A short left thigh leaves a gap between a prosthetic knee and its socket, which this part bridges together with a head bonded into its top. Measured from the centre of the knee's 25 mm radius dome, the knee's pyramid is 16 mm wide at its top, z = 35, with faces undercut 8° and corners that taper from 20 mm diameter at z = 24 to 17.4 at the top; four M8 set screws on the x and y axes press on those faces at z = 30, 7.3 mm from the axis, and must hold any tilt up to 7°. The head's shoulder lies at z = 91, its spigot is 31.4 mm in diameter and reaches 36 mm down, and a 4 mm cross pin at z = 79 points 120° from x. Expect 130 N m of bending, a proof load of 4130 N along the axis, sweat and rain. Yearly need: 2,000.

Titanium grade 5 suits a thin tube that also has to hold set-screw threads and resist sweat. Everything except the screw and pin holes is round, so the piece is turned in one from heavy tube, and a jig places the holes.

The lower bore is 26 mm. A pyramid corner tilted 7° reaches 12.9 mm from the axis, so it just clears. A spherical band between 26 and 31 mm diameter sits on the dome. Outside, 39 mm leaves 6.5 mm of wall for the M8 threads.

Above the receiver the outside tapers to 34 mm and the bore opens to 31.5, which takes the spigot with 0.1 mm for adhesive. The 1.25 mm wall has a section modulus of 1016 mm³, so 130 N m gives 128 MPa. The proof load, acting alone along the axis, gives about 32 MPa.

CAD program (CadQuery, mm):

```python
"""Extension tube."""

from math import cos, radians, sin, sqrt, tan
import cadquery as cq

DOME_R = 25
DOME_BASE = 17
PYRAMID_TOP = 35
PYRAMID_W = 16
UNDERCUT = 8
SEAT_D = 31
RECEIVER_BORE = 26
RECEIVER_D = 39
SET_SCREW_Z = 30
SET_SCREW_D = 8
ROUND_CLOCK = 30
TUBE_D = 34  # trade 34 mm tube
EXTENSION = 86
EXTENSION_HEAD_H = 12
EXTENSION_BORE = 31.5
CROSS_PIN_D = 4
CROSS_PIN_Z = -12


def polar(r, angle):
    return r * cos(radians(angle)), r * sin(radians(angle))


def on_dome(d):
    return sqrt(DOME_R**2 - d * d / 4)


SEAT_Z = on_dome(SEAT_D)
SEAT_MID_D = (SEAT_D + RECEIVER_BORE) / 2
FACE_R = PYRAMID_W / 2 - (PYRAMID_TOP - SET_SCREW_Z) * tan(radians(UNDERCUT))
EXTENSION_TOP = EXTENSION + DOME_BASE - EXTENSION_HEAD_H

tube = (
    cq.Workplane("XZ")
    # outside
    .moveTo((RECEIVER_D - 3) / 2, SEAT_Z)
    .lineTo(RECEIVER_D / 2, SEAT_Z + 2.5)
    .lineTo(RECEIVER_D / 2, 36)
    .lineTo(TUBE_D / 2, 41)
    .lineTo(TUBE_D / 2, EXTENSION_TOP)
    # inside, down to the seat on the dome
    .lineTo((EXTENSION_BORE + 0.6) / 2, EXTENSION_TOP)
    .lineTo(EXTENSION_BORE / 2, EXTENSION_TOP - 0.3)
    .lineTo(EXTENSION_BORE / 2, 46)
    .lineTo(RECEIVER_BORE / 2, 42)
    .lineTo(RECEIVER_BORE / 2, on_dome(RECEIVER_BORE))
    .threePointArc((SEAT_MID_D / 2, on_dome(SEAT_MID_D)), (SEAT_D / 2, SEAT_Z))
    .close()
    .revolve(360, (0, 0, 0), (0, 1, 0))
)

# set screws, each square to its pyramid face
pyramid_face = cq.Plane(
    origin=(FACE_R, 0, SET_SCREW_Z),
    xDir=(0, 1, 0),
    normal=(cos(radians(UNDERCUT)), 0, -sin(radians(UNDERCUT))),
)
set_screw = cq.Workplane(pyramid_face).circle(SET_SCREW_D / 2).extrude(RECEIVER_D / 2 + 1 - FACE_R)
for a in range(0, 360, 90):
    tube = tube.cut(set_screw.rotate((0, 0, 0), (0, 0, 1), a))

# a spring pin clocks the extension's head to its receiver
pin_plane = cq.Plane(
    origin=(0, 0, EXTENSION_TOP + CROSS_PIN_Z),
    xDir=(0, 0, 1),
    normal=(*polar(1, ROUND_CLOCK + 90), 0),
)
cross_pin = cq.Workplane(pin_plane).circle(CROSS_PIN_D / 2).extrude(TUBE_D / 2 + 1, both=True)

result = tube.cut(cross_pin)
```
